- 8,000 a year: four in each laboratory scissor jack, in the middle of three stages of crossed arms.
- Datum: the pin at mid-length, a 6 mm journal. On one line with it are an 8 mm journal at −71 mm and a 6 mm journal at +71 mm. The arm swings freely on all three.
- Nylon rings of 14 to 15 mm diameter bear on both faces at each pin; the gap between them is 5.1 mm.
- Arms of the stages above and below lie in the same plane. With the jack closed, their edges come within 8.8 mm of the pin line on either side.
- Worst load, with the arm 6.6° from horizontal: 4.04 kN at the middle pin, balanced by 2.69 kN at the 8 mm pin and 1.35 kN at the far one, all nearly horizontal. Bending at the middle is 16.6 N m.
- Spills, water and ethanol; the arm is in plain view.

Three holes in a flat bar do this job. With 8,000 a year, a small blanking die is worth its cost. The holes are drilled in a jig afterwards, because they set how true the linkage runs. 304 stands the cleaning and takes a polish.

The bar is 15 mm wide, which leaves 1.3 mm to the neighbouring arms when closed, and 5 mm thick to fill the gap between the rings with 0.05 mm at each face. At the middle hole the section modulus is 175 mm³, so 16.6 N m gives 95 MPa. The 2.69 kN along the arm adds about 60 MPa on the 44.5 mm² left beside the hole.

Holes are 8.1, 6.1 and 6.1 mm, 0.1 mm over their journals. The ends are full radii about the outer holes, so they swing without corners and leave 3.45 mm of metal round the largest hole.

CAD program (OpenSCAD, mm):

```openscad
// Middle arm.

$fn = 96;

arm_length = 142; // between the end holes
arm_width = 15;
arm_t = 5;
rod_hole = 6.1;
bar_hole = 8.1;
arm_holes = [bar_hole, rod_hole, rod_hole]; // foot, crossing, head
arm_stations = [-arm_length / 2, 0, arm_length / 2];

module slot(length, width) {
    hull()
        for (x = [-length / 2, length / 2])
            translate([x, 0])
                circle(d = width);
}

linear_extrude(arm_t)
    difference() {
        slot(arm_length, arm_width);
        for (i = [0 : len(arm_stations) - 1])
            translate([arm_stations[i], 0])
                circle(d = arm_holes[i]);
    }
```
